Low on the left side of a floor-washing robot, a removable cover closes the gap between front bumper and rear body, beside the spinning brushes. x ahead and y left from the body's widest line, z from the floor.

- Fixing: underside of a steel plate at z = 196, tapped M4 at (35, 272) and (122, 250), reached from below.
- Bumper: its end runs in plan from (190, 160) to (250, 320). Surfaces should run on without a step.
- Rear body: its edge slopes from x = 0 at z = 130 to x = −62 at z = 38.
- Body panel above: lower edge at z = 193.
- To change a brush, staff slide it out sideways under this cover; it is 34 high and spans x = −26 to 202.
- A steel gusset stands inside at x = 20, its edge at y = 311.5 from z = 74 to 112, to catch kicks.
- Overall half width up to 350.
- Wet, with detergent. 2,000 a year.

The part must flex under a kick, stay clean in detergent and match its neighbours' curves, so it is injection moulded ABS with a nominal wall of 3 mm.

In section it has a lip at the bottom, a nearly upright wall, a shoulder and a collar that ends at about z = 188, 5 below the panel above. Up to z = 104 the wall stands at about y = 320 beside the gusset, which leaves some 5 mm between them. Above that it steps in by nearly 4 mm, and at z = 109 its inner face is only about 1.3 mm from the gusset. So a kick pushes the wall little more than 1 mm there before the gusset's upper corner takes over, and only the part below flexes further.

The hem rises from about 36 to 47 over the brush's width. That lets the 34 mm brush pass with at least 2 mm to spare.

Two cups hang from the plate and open downward for the M4 screws. The top is cut away toward the machine's middle, which leaves a ledge that carries the cups. The front end follows the bumper's line with a small gap, and the rear end slopes with the body's edge about 3 mm from it, so the cover drops and slides off sideways.

The model, in FreeCAD:

```python
"""Left skirt."""

import math
import FreeCAD as App
import Part
from FreeCAD import Vector

DOWN = Vector(0, 0, -1)
SHELL_HOLE = 5  # for M4 into the welded frame
WALL = 3
GAP = 0.4
DRAFT = 1
BUMPER_HEM, BUMPER_TOP, COLLAR_TOP, NOSE = 48, 150, 188, 422
BUMPER_SEAM = [(190, 160), (250, 320)]
LIP_GAP, SWEEP_FROM, APRON_POINTS = (218, 274), 60, 128  # the x between which the apron has no lip, and at which its shoulder starts to rise
SKIRT_CUPS = [(35, 272), (122, 250)]
BASE_Z = 196


def slab(corners, way):
    """A flat outline through corners, extruded along way."""
    return Part.Face(Part.makePolygon(corners + corners[:1])).extrude(way)


def lengthwise(corners, y, depth):
    """A slab with its outline (x, z) in the plane along the robot at y; it extrudes toward -y."""
    return slab([Vector(x, y, z) for x, z in corners], Vector(0, -depth, 0))


def rod(point, way, diameter, length, draft=0):
    """A round pin from point along way; with draft it widens as it goes."""
    if draft:
        return Part.makeCone(diameter / 2, diameter / 2 + length * math.tan(math.radians(draft)), length, point, way)
    return Part.makeCylinder(diameter / 2, length, point, way)


def cup(seat, way, length, hole=SHELL_HOLE):
    """A moulded screw cup that stands on seat and opens that way: its outside, its bore and its hole."""
    floor = seat + way * WALL
    return rod(seat, way, 15, length, DRAFT), rod(floor, way, 10, length + 20, DRAFT), rod(seat - way, way, hole, WALL + 2)


def blend(value, start, end):
    part = min(max((value - start) / (end - start), 0), 1)
    return part * part * (3 - 2 * part)


def apron(inset=0):
    """Bumper and side skirts as one form: lip, wall, shoulder and collar. The lip sinks into the wall at the seams, and the shoulder sweeps up at its rear end, the collar's foot in step with it."""
    def row(reach, half, z, flush=0, pad=0, sink=0, sweep=0, early=0):
        points = []
        for k in range(APRON_POINTS):
            turn = math.pi * (2 * k / APRON_POINTS - 0.5)
            s, c = math.sin(turn), math.cos(turn)
            x, full = (reach - inset) * s, 1 + 0.18 * (s * c) ** 2
            sunk = 1 - sink / half * blend(x * full, LIP_GAP[0] - 14, LIP_GAP[0] + 10) * blend(x * full, LIP_GAP[1] + 14, LIP_GAP[1] - 10)
            wide = half - inset + flush * blend(x, SWEEP_FROM, -10) + pad * blend(x, 90, -30)
            points.append(Vector(x * full * sunk, wide * c * full * sunk, z(max(s, -0.25)) + sweep * blend(s * NOSE, SWEEP_FROM + 20 + early, -10)))
        curve = Part.BSplineCurve()
        curve.interpolate(Points=points, PeriodicFlag=True, Parameters=[float(k) for k in range(APRON_POINTS + 1)])
        return Part.Wire([curve.toShape()])
    fall = lambda z: lambda s: z - 11 * (1 - s) ** 2
    rows = [row(NOSE + 1, 325, lambda s: 20 - inset, pad=3, sink=4.5), row(NOSE, 324, fall(62 - inset / 2), pad=3, sink=4.5), row(415, 318, fall(70 - inset / 2), pad=5),
            row(411, 316.6, lambda s: 104, pad=5), row(410, 316, lambda s: 109), row(409.2, 315.2, lambda s: 131 - 18 * s ** 4 - inset / 3, sweep=42),
            row(365, 301, lambda s: BUMPER_TOP - inset, flush=13, sweep=32), row(252, 299, lambda s: BUMPER_TOP + 0.5 - inset, flush=14, sweep=33, early=40),
            row(250, 298, lambda s: COLLAR_TOP - inset, flush=14)]
    return Part.makeLoft(rows, True, True)


def bumper_zone(grow):
    """All that lies ahead of the two seams between bumper and side skirts."""
    (x0, y0), (x1, y1) = BUMPER_SEAM
    corners = [(x0 - grow, y0), (x1 - grow, y1), (450, y1), (450, -y1), (x1 - grow, -y1), (x0 - grow, -y0)]
    return slab([Vector(x, y, 0) for x, y in corners], Vector(0, 0, 250))


def apron_hem():
    return lengthwise([(-80, 34), (228, BUMPER_HEM), (460, BUMPER_HEM), (460, 220), (-80, 220)], 380, 760)


cups = [cup(Vector(x, y, BASE_Z), DOWN, BASE_Z - COLLAR_TOP + 1) for x, y in SKIRT_CUPS]
edge = lengthwise([(3, 220), (3, 129), (-72, 18), (300, 18), (300, 220)], 380, 200)
skirt = apron().common(edge.common(apron_hem()).cut(bumper_zone(GAP)))
skirt = skirt.multiFuse([c[0] for c in cups]).removeSplitter()
skirt = skirt.cut(apron(WALL))
for c in cups:
    skirt = skirt.cut(c[1].fuse(c[2]))

pocket = slab([Vector(x, y, 170) for x, y in [(-5, 258), (70, 258), (205, 175), (205, 150), (-5, 150)]], Vector(0, 0, 25))
corner = [e for e in pocket.Edges if e.CenterOfMass.distanceToPoint(Vector(70, 258, 182.5)) < 0.01]
skirt = skirt.cut(pocket.makeFillet(120, corner))

result = skirt.removeSplitter()
Part.show(result)
```
